The filter of a coffee press is clamped on its rod by a nut that must stay with the lowest plate when taken off.

- The plate is steel, 0.61 mm thick, with a 6.5 mm hole. Its underside at the hole is height 0.
- A mesh with a 10 mm eyelet and a 4.2 mm hole lies with its underside at 1.41 mm. The nut must press on that eyelet, not on the cloth.
- The plate's flat seat round the hole has a radius of 5.7 mm.
- The rod has an M4 thread and ends at -5 mm; it shouldn't stick out.
- Drawing the plunger up pulls on the nut with up to 15 N.
- Hand-tight only, undone for every wash; it must not turn in the plate.
- Coffee at 100 °C, food contact.
- 50,000 a year.

A rivet nut does both jobs: it is a nut below the plate and a rivet through it. The material is 304 stainless in a grade soft enough to flare.

The body is 9.5 mm across and 5 mm high, flush with the rod's end. Its M4 thread is 5 mm long, about seven pitches, ample for 15 N. The body's shoulder laps the 6.5 mm hole by 1.5 mm all round.

The neck is bored to 5 mm, which leaves a wall of 0.75 mm, thin enough to turn over the plate. The flare is 8 mm across and 0.8 mm high. Its top lands at 1.41 mm and presses on the eyelet, well inside its 10 mm.

The blank is cold headed, then drilled and tapped, which suits the quantity and wastes little wire. Knurls on the neck bite into the plate against turning, and on the body they help the fingers.

The model, in CadQuery:

```python
"""Hub. A rivet nut, knurled for the fingers; its knurled neck bites into the cross plate and is flared over it, under the mesh's eyelet."""

import cadquery as cq

SHEET = 0.61
THREAD = 4
HUB_D, HUB_H, HUB_NECK_D, HUB_NECK_BORE, HUB_FLARE_D, HUB_FLARE_H = 9.5, 5, 6.5, 5, 8, 0.8
HUB_TOP = HUB_FLARE_H + SHEET

r, neck, flare, bore = HUB_D / 2, HUB_NECK_D / 2, HUB_FLARE_D / 2, HUB_NECK_BORE / 2
radius = 0.5

result = (
    cq.Workplane("XZ")
    .moveTo(THREAD / 2, -HUB_H)
    .lineTo(r - radius, -HUB_H)
    .tangentArcPoint((r, -HUB_H + radius), relative=False)
    .lineTo(r, 0)
    .lineTo(neck, 0)
    .lineTo(neck, SHEET)
    .lineTo(flare, SHEET)
    .lineTo(flare, HUB_TOP)
    .lineTo(bore, HUB_TOP)
    .lineTo(bore, 0)
    .lineTo(THREAD / 2, 0)
    .close()
    .revolve(360, (0, 0, 0), (0, 1, 0))
)
```
